Each load wheel of a forklift runs in a hood, closed on the outside by a flat cover. The cover is held at three points, and this part carries one of them.

- It stands on the leg's side plate, square to it, and is welded there.
- The cover's inner face is 96 mm from that plate. The cover is 4 mm thick and held by an M6 × 12 screw.
- The fixing points lie 120 mm from the wheel's axis.
- The tyre's radius is 105 mm; the hood's inner radius is 131 mm. Touch neither.
- A knock on the cover can put 300 N sideways on one point.
- Needed: 1,800 a year, the same for all points and both wheels.

Tyre and hood leave a ring only 26 mm wide, so a slim round post fits best. I turn it from S235 bar, 14 mm in diameter and 96 mm long. It then clears the tyre by 8 mm and the hood by 4.

As a cantilever it sees 300 N × 96 mm = 28.8 N m at its foot. A 14 mm round has 269 mm³, so the stress is 107 MPa.

The outer end has an M6 thread 12 mm deep; the screw uses 8 mm of it after passing the cover. Both ends are chamfered 0.5 mm. At 1,800 a year, one plain length with a thread in one end is a short job on a bar lathe.

CAD program (CadQuery, mm):

```python
"""Hood post."""

import cadquery as cq

HEAVY = 25
FRAME_Y = 495  # from the truck's middle to the inner face of the leg's side plate
FRAME_OUT = FRAME_Y + HEAVY
LEG_Y = FRAME_OUT + 100
HOOD_COVER_T = 4
HOOD_WIDTH = LEG_Y - HOOD_COVER_T - FRAME_OUT
PITCH = {3: 0.5, 4: 0.7, 5: 0.8, 6: 1, 8: 1.25, 10: 1.5, 12: 1.75, 16: 2, 24: 3}


def tap(z, d, depth):
    """Blind thread down from height z: the core hole goes three pitches deeper and ends in the drill's point."""
    core = round(d - PITCH[d] + 0.01, 1)
    core_end = z - depth - 3 * PITCH[d]
    return (
        cq.Workplane("XZ")
        .polyline([
            (0, z),
            (d / 2, z),
            (d / 2, z - depth),
            (core / 2, z - depth),
            (core / 2, core_end),
            (0, core_end - 0.3 * core),
        ])
        .close()
        .revolve(360, (0, 0, 0), (0, 1, 0))
    )


length = HOOD_WIDTH

post = (
    cq.Workplane("XY")
    .circle(7)
    .extrude(length)
    .edges("%CIRCLE")
    .chamfer(0.5)
    .cut(tap(length, 6, 12))
)

result = post
```
